- Keeps a toothed belt from running off the end of its pulley, and sets the bearing's distance from the pulley.
- Datum: the end face of the pulley's toothed part, 40.2 mm across.
- Sits on a 30.01 mm journal.
- The belt is 25 mm wide in a 28 mm space; its back runs at 43.4 mm diameter.
- The bearing's inner ring, 35 mm outside, starts 5 mm from the datum. The bearing's outer ring stands still.
- Everything turns inside a fixed 47 mm bore, at up to 1,850 rpm.
- 4,000 a year.

Two jobs meet in this ring: a rim for the belt and a spacer for the bearing. It is turned from 6061-T6 tube, and the side that guides the belt is faced in a second chucking.

The rim is 45 mm across. That stands 0.8 mm above the belt's back and still leaves 1 mm to the fixed bore. It is 1.5 mm thick.

Behind it a 34 mm hub brings the width to 5 mm. The hub is smaller than the 35 mm inner ring, so it presses on that ring alone, and the rim stays 3.5 mm away from the standing outer ring. The bore is 30 mm, a light press on the journal, with a 0.5 mm chamfer to start it.

The part in CadQuery (millimetres):

```python
"""Pulley flange."""

import cadquery as cq

RIM_D, RIM_T, RIM_HUB_D, RIM_W = 45, 1.5, 34, 5  # pulley flange
BEARING_BORE = 30

result = (
    cq.Workplane("XY")
    .circle(RIM_D / 2)
    .extrude(RIM_T)
    .faces(">Z")
    .workplane()
    .circle(RIM_HUB_D / 2)
    .extrude(RIM_W - RIM_T)
    .faces(">Z")
    .workplane()
    .hole(BEARING_BORE)
    .faces("<Z")
    .edges("%CIRCLE")
    .edges(cq.selectors.RadiusNthSelector(0))
    .chamfer(0.5)
)
```
